This piece holds a motor's encoder together on the rear housing. Datum: housing face z = 0, motor axis, z rearward.
- Housing: 36 H7 hole; four M4 on a 66 mm circle at 45°.
- Coupling, 18 mm across, turns inside up to z = 13.4.
- Two 8 × 16 × 5 bearings, z = 15.5 to 20.5 and 21.5 to 26.5.
- Glass disc, 40 mm across, z = 29.5 to 30.5.
- Reading board, 58 mm across, underside z = 33.1: three M2.5 on a 50 mm circle from 60°, two 2 mm dowels on 51 mm at 90° and 270°.
- LED can, 5.4 mm, seated at z = 22.6, radius 16.5, 120°.
- Cover: 85 mm square, corners cut to 108 mm, gasket face z = 13.7, four M3 on 94 mm from 52°.

Coolant outside. 6,000 a year.

Tray, bearing tower, board posts and LED boss all point the same way, so one die casting in A380 gives them together. Machining is left for the faces that locate something.

A pilot of 35.96 mm, 3 mm long, centres it in the housing. Both bearings share one 16.02 mm bore, turned in a single cut so that they line up; the 0.02 mm is for bonding. The coupling's room reaches z = 14 mm.

Three screw posts and two slimmer dowel posts are faced together at z = 33.1, which sets the board's distance from the glass disc. They stand outside the disc's 40 mm.

The tray has a 4 mm floor for the M4 heads and walls from about 3 mm. Round the M4 screws runs an O-ring groove, 1.15 mm deep for a 1.5 mm cord, so the screws lie on the dry side.

The part in CadQuery (millimetres):

```python
"""Encoder base."""

from math import cos, dist, radians, sin, tan
import cadquery as cq

STOCK = 0.5
CORE_DRAFT = 2.5
LEAD_IN = 0.5
BOND_PLAY = 0.02
SMALL_BEARING = (8, 16, 5)
REAR_HOLE = 36
BASE_SIDE, BASE_CORNER_D, BASE_T, PRY_W, PRY_DEEP = 85, 108, 13.7, 4, 2
COVER_PCD, COVER_ANGLE = 94, 52
TRAY_WALL = 3.2
TRAY_BOSS_D = 8
TRAY_FLOOR = 4
BASE_PCD = 66
BASE_PILOT_L = 3
BASE_RING = 76
BASE_GLAND_W = 2.1
BASE_GLAND_DEEP = 1.15
TOWER_D = 25
TOWER_H = 26.5
COUPLING_ROOM = 21
COUPLING_ROOM_L = 14
LIP_D = 14
SMALL_BEARING_AT = 15.5
POST_PCD = 50
POST_ANGLE = 60
POST_D = 6.5
DOWEL_PCD = 51
DOWEL_POST_D = 5.5
DOWEL = (2, 6)
DOWEL_DEEP = 4
TRACK_R, READ_ANGLE, LED_BOSS_D, LED_BOSS_H, LED_AT, LED_SLOT_W, LED_SLOT_AT = 16.5, 120, 10, 26, 22.6, 2.5, 16
CODE_DISC = (12, 40, 1)
DISC_SEAT = 29.5
ARRAY, GRATING, READ_GAP, FILMS = (5, 5, 1.7), (4, 4, 0.5), 0.3, 0.1  # films: solder and adhesive under array, grating and disc
POST_H = DISC_SEAT + CODE_DISC[2] + READ_GAP + GRATING[2] + ARRAY[2] + FILMS
PITCH = {2.5: 0.45, 3: 0.5, 4: 0.7, 5: 0.8}
CLEAR = {2.5: 2.7, 3: 3.4, 4: 4.5, 5: 5.5}
REARWARD = 1
FORWARD = -1


def polar(r, angle):
    return r * cos(radians(angle)), r * sin(radians(angle))


def circle_of(d, count, start=0):
    return [polar(d / 2, start + k * 360 / count) for k in range(count)]


def at_height(spots, z):
    return [(x, y, z) for x, y in spots]


BASE_SCREWS = circle_of(BASE_PCD, 4, 45)
COVER_SCREWS = circle_of(COVER_PCD, 4, COVER_ANGLE)
POSTS = circle_of(POST_PCD, 3, POST_ANGLE)
DOWELS = circle_of(DOWEL_PCD, 2, 90)


def turned(points):
    """A body revolved from a closed outline of (radius, z); a third number rounds that corner."""
    outline = [p[:2] for p in points]
    section = cq.Sketch().polygon([*outline, outline[0]])
    for r, z, radius in (p for p in points if len(p) > 2):
        section = section.reset().vertices(cq.selectors.NearestToPointSelector((r, z, 0))).fillet(radius)
    return cq.Workplane("XZ").placeSketch(section.reset()).revolve(360, (0, 0, 0), (0, 1, 0))


def drafted(sketch, z0, z1, angle, radius=0):
    """A body on the sketch that narrows from z0 to z1, where its edge may be rounded."""
    body = cq.Workplane("XY").placeSketch(sketch).extrude(abs(z1 - z0), taper=angle)
    if radius:
        body = body.faces(">Z").edges().fillet(radius)
    if z1 < z0:
        body = body.mirror("XY")
    return body.translate((0, 0, z0))


def rounded_rect(w, h, r):
    return cq.Sketch().rect(w, h).vertices().fillet(r).reset()


def copies(body, spots):
    shape = body.val()
    return cq.Workplane("XY").pushPoints(spots).eachpoint(lambda loc: shape.moved(loc))


def drill(spots, way, *steps, point=False):
    """Holes from the spots along way, in steps of (diameter, depth); a blind one may end in the 140 degree point."""
    outline, start = [(0, 0)], 0
    for d, depth in steps:
        outline += [(d / 2, way * start), (d / 2, way * depth)]
        start = depth
    tip = d / 2 * tan(radians(20)) if point else 0
    outline.append((0, way * (depth + tip)))
    return copies(turned(outline), spots)


def tap(spots, way, size, thread, depth):
    return drill(spots, way, (size, thread), (size - PITCH[size], depth), point=True)


def clipped_square(side, d, radius):
    return cq.Sketch().rect(side, side).circle(d / 2, mode="i").reset().vertices().fillet(radius).reset()


def turn_away(contour, way):
    """All that lies beyond a contour, seen along way."""
    far = way * (max(way * z for _, z in contour) + 2 * STOCK)
    return turned([*contour, (contour[-1][0], far), (contour[0][0], far)])


def bore_out(contour):
    """All that lies between a contour and the axis."""
    return turned([*contour, (0, contour[-1][1]), (0, contour[0][1])])


def groove(r0, r1, z0, z1):
    return turned([(r0, z0), (r1, z0), (r1, z1), (r0, z1)])


BASE_FACE = [(COUPLING_ROOM / 2 - 1, -BASE_PILOT_L), (REAR_HOLE / 2 - 0.02 - LEAD_IN, -BASE_PILOT_L), (REAR_HOLE / 2 - 0.02, LEAD_IN - BASE_PILOT_L), (REAR_HOLE / 2 - 0.02, 0), (BASE_CORNER_D / 2 + 1, 0)]
SMALL_SEAT_R = (SMALL_BEARING[1] + BOND_PLAY) / 2  # the bearings are bonded under their preload
BASE_BORE = [(SMALL_SEAT_R + 0.3, TOWER_H), (SMALL_SEAT_R, TOWER_H - 0.3), (SMALL_SEAT_R, SMALL_BEARING_AT), (LIP_D / 2, SMALL_BEARING_AT), (LIP_D / 2, COUPLING_ROOM_L - 1)]
READ_SPOT = polar(TRACK_R, READ_ANGLE)
LED_SEAT_D, LED_SLOT_FROM, LED_SLOT_END = 5.5, TRACK_R - 1.2, TRACK_R + LED_BOSS_D / 2 + 2
COVER_THREAD, COVER_DRILL, POST_THREAD, POST_DRILL, DOWEL_DRILL = 8, 10.5, 5.5, 7.5, DOWEL_DEEP + 0.6


def foot_outline():
    return clipped_square(BASE_SIDE, BASE_CORNER_D, 2)


def tray_outline():
    """The room in base, gasket and cover: an even wall, with a boss at each screw."""
    return (
        clipped_square(BASE_SIDE - 2 * TRAY_WALL, BASE_CORNER_D - 2 * (PRY_DEEP + TRAY_WALL), 2)
        .push(COVER_SCREWS)
        .circle(TRAY_BOSS_D / 2, mode="s")
        .reset()
        .clean()
        .vertices()
        .filter(lambda v: abs(min(dist(v.Center().toTuple()[:2], screw) for screw in COVER_SCREWS) - TRAY_BOSS_D / 2) < 0.01)
        .fillet(1.5)
        .reset()
    )


def post(d, height):
    """A cast post with a fillet at its foot."""
    foot = d / 2 + height * tan(radians(1.5))
    return turned([(0, -0.5), (foot + 1, -0.5), (foot + 1, 0), (foot, 0, 0.8), (d / 2, height), (0, height)])


def encoder_base_casting():
    z0, z1, nose = -STOCK, BASE_T + STOCK, -BASE_PILOT_L - STOCK
    casting = drafted(foot_outline(), z0, z1, 1)
    pry_slot = drafted(rounded_rect(2 * PRY_DEEP, PRY_W - 0.4, 0.8), z0, z1, -1).translate((BASE_CORNER_D / 2, 0, 0))
    for k in range(4):
        casting = casting.cut(pry_slot.rotate((0, 0, 0), (0, 0, 1), 45 + 90 * k))

    # a tray round the spindle's tower, with the board's posts and the LED's boss
    tray = drafted(tray_outline(), z1, TRAY_FLOOR, CORE_DRAFT, 0.8)
    tower = turned([(0, nose), (REAR_HOLE / 2 + STOCK - 0.1, nose), (REAR_HOLE / 2 + STOCK + 0.1, z0, 0.6), (REAR_HOLE / 2 + 2, z0), (REAR_HOLE / 2 + 2, TRAY_FLOOR),
                    (TOWER_D / 2 + 1.2, TRAY_FLOOR, 1), (TOWER_D / 2 - 0.5, TOWER_H), (0, TOWER_H)])
    led_boss = (
        drafted(rounded_rect(2 * LED_BOSS_D, LED_BOSS_D, 3), TRAY_FLOOR, LED_BOSS_H, 1.5)
        .translate((TRACK_R - LED_BOSS_D / 2, 0, 0))
        .rotate((0, 0, 0), (0, 0, 1), READ_ANGLE)
    )
    return (
        casting.cut(tray)
        .union(tower)
        .union(copies(post(POST_D, POST_H + STOCK - TRAY_FLOOR), at_height(POSTS, TRAY_FLOOR)))
        .union(copies(post(DOWEL_POST_D, POST_H + STOCK - TRAY_FLOOR), at_height(DOWELS, TRAY_FLOOR)))
        .union(led_boss)
        .cut(bore_out([(COUPLING_ROOM / 2 + 0.3, nose), (COUPLING_ROOM / 2 - 0.5, COUPLING_ROOM_L, 0.8), (LIP_D / 2 - 0.5, COUPLING_ROOM_L), (LIP_D / 2 - 0.3, SMALL_BEARING_AT + STOCK),
                       (SMALL_BEARING[1] / 2 - 0.8, SMALL_BEARING_AT + STOCK), (SMALL_BEARING[1] / 2 - 0.25, TOWER_H)]))
    )


led_slot = (
    cq.Workplane("XY", origin=(*polar((LED_SLOT_FROM + LED_SLOT_END) / 2, READ_ANGLE), LED_SLOT_AT))
    .slot2D(LED_SLOT_END - LED_SLOT_FROM + LED_SLOT_W, LED_SLOT_W, READ_ANGLE)
    .extrude(LED_BOSS_H)
)

base = (
    encoder_base_casting()
    .cut(turn_away(BASE_FACE, FORWARD))
    .cut(groove(BASE_RING / 2 - 0.3, BASE_RING / 2 - 0.3 + BASE_GLAND_W, 0, BASE_GLAND_DEEP))
    .cut(turn_away([(BASE_SIDE / 2 - 2 * TRAY_WALL, BASE_T), (BASE_CORNER_D / 2 + 1, BASE_T)], REARWARD))
    .cut(turn_away([(POST_PCD / 2 - 5, POST_H), (POST_PCD / 2 + 5, POST_H)], REARWARD))
    .cut(bore_out(BASE_BORE))
    .cut(drill(at_height(BASE_SCREWS, 0), REARWARD, (CLEAR[4], TRAY_FLOOR)))
    .cut(tap(at_height(COVER_SCREWS, BASE_T), FORWARD, 3, COVER_THREAD, COVER_DRILL))
    .cut(tap(at_height(POSTS, POST_H), FORWARD, 2.5, POST_THREAD, POST_DRILL))
    .cut(drill(at_height(DOWELS, POST_H), FORWARD, (DOWEL[0], DOWEL_DEEP), (DOWEL[0] - 0.1, DOWEL_DRILL), point=True))
    .cut(drill([(*READ_SPOT, LED_AT)], REARWARD, (LED_SEAT_D, LED_BOSS_H - LED_AT)))
    .cut(led_slot)
)

result = base
```
